- Motor shaft of a robot arm joint. It turns at 3000 rpm round a cable tube of 10 mm outside diameter.
- Datum: the reducer's seat, z = 0, output toward +z; mm.
- Bearings 15 × 24 × 5 at z = 2.5 to 7.5 and −48 to −43, pressed on.
- Wave generator: bore 17 with two flats 16 apart, z = −14 to 0.5, glued on.
- Motor rotor: a ring with bore 40, z = −39 to −17, glued on.
- Brake disc: bore 14 with two flats 13 apart, z = −57 to −49.5. It must float lengthwise.
- Encoder ring: bore 13.5, z = −64.5 to −62, glued on.
- Torque: up to 1.3 N m, when the brake holds.
- 200 a year.

Everything sits on one axis and must run true, so the shaft is one turned piece. C45 steel takes ground bearing journals; the rest is blackened against rust.

An 11 mm bore leaves 0.5 mm round the cable tube. The journals are ground to 15.01 mm for the press fit. The rotor's seat is 39.96 mm, with a 3 mm collar that sets the ring's place before the glue cures.

Two pairs of milled flats carry the torque, 15.8 mm across for the wave generator and 12.8 mm for the brake disc. They are 0.2 mm under their bores' flats, so the round parts do the centring and the disc can float.

The thinnest wall is at the brake flats, (12.8 − 11) / 2 = 0.9 mm. Taken as a round tube of 12.8 × 11 mm, 1.3 N m gives 1300 × 6.4 / 1198 = 7 MPa of shear, so the large bore costs no needed strength.

CAD program (FreeCAD, mm):

```python
"""Rotor shaft 20."""

import FreeCAD as App
import Part
from FreeCAD import Vector

BEARING_PRESS = 0.01
SLIP = 0.04  # play of a pilot or a glued seat
LEAD = 0.5  # lead-in chamfer
SIZE_20 = dict(depth=13, stack=18, coil=5, rotor_bore=40)
HOUSING_BACK = 6
ROTOR_BEARING = (15, 24, 5)  # 6802
ROTOR_JOURNAL = ROTOR_BEARING[0] + BEARING_PRESS
FRONT_BEARING_Z = 2.5
GENERATOR_BORE, BRAKE_BORE, ENCODER_BORE, SHAFT_BORE = 17, 14, 13.5, 11
GENERATOR_FLATS, BRAKE_FLATS, FLATS_PLAY = 16, 13, 0.2  # across the flats that carry the torque; the play comes off the shaft, whose round centres the hubs
BRAKE_LENGTH = 12
Z = Vector(0, 0, 1)
SIDES = (-1, 1)


def both(size):
    return (-size, size)


def block(xs, ys, zs):
    """A block between three pairs of coordinates."""
    corner = Vector(min(xs), min(ys), min(zs))
    return Part.makeBox(abs(xs[1] - xs[0]), abs(ys[1] - ys[0]), abs(zs[1] - zs[0]), corner)


def turn(profile):
    """Revolves corners (radius, z) about z."""
    points = [Vector(r, 0, z) for r, z in profile]
    return Part.Face(Part.makePolygon(points + points[:1])).revolve(Vector(0, 0, 0), Z, 360)


def stack_top(s):
    return -s["depth"] - 1 - s["coil"]


def housing_back(s):
    return stack_top(s) - s["stack"] - s["coil"] - 1 - HOUSING_BACK


def rotor_shaft_profile(s):
    journal, generator, brake, encoder = ROTOR_JOURNAL / 2, (GENERATOR_BORE - SLIP) / 2, (BRAKE_BORE - SLIP) / 2, (ENCODER_BORE - SLIP) / 2
    seat, back, top, c = (s["rotor_bore"] - SLIP) / 2, housing_back(s), FRONT_BEARING_Z + ROTOR_BEARING[2], 0.3
    collar, rotor_end, end = stack_top(s) + 2, stack_top(s) - s["stack"] - 2, back - BRAKE_LENGTH - 3.5
    rear = [(SHAFT_BORE / 2, end), (encoder - c, end), (encoder, end + c), (encoder, end + 2.5), (brake, end + 3), (brake, back), (journal, back + 1), (journal, back + HOUSING_BACK), (generator, back + HOUSING_BACK)]
    middle = [(generator, rotor_end), (seat - LEAD, rotor_end), (seat, rotor_end + LEAD), (seat, collar), (seat + 1.5, collar), (seat + 1.5, -s["depth"] - 1), (generator, -s["depth"] - 1)]
    front = [(generator, FRONT_BEARING_Z - c), (generator - c, FRONT_BEARING_Z), (journal, FRONT_BEARING_Z), (journal, top - c), (journal - c, top), (SHAFT_BORE / 2, top)]
    return rear + middle + front


def shaft_flats(s):
    """Width, the shaft's end, and the shoulder where they stop."""
    return [(GENERATOR_FLATS - FLATS_PLAY, FRONT_BEARING_Z + ROTOR_BEARING[2], -s["depth"] - 1), (BRAKE_FLATS - FLATS_PLAY, rotor_shaft_profile(s)[0][1], housing_back(s))]


s = SIZE_20

shaft = turn(rotor_shaft_profile(s))
for width, *zs in shaft_flats(s):
    for side in SIDES:
        shaft = shaft.cut(block((side * width / 2, side * width), both(width), zs))

result = shaft.removeSplitter()
Part.show(result)
```
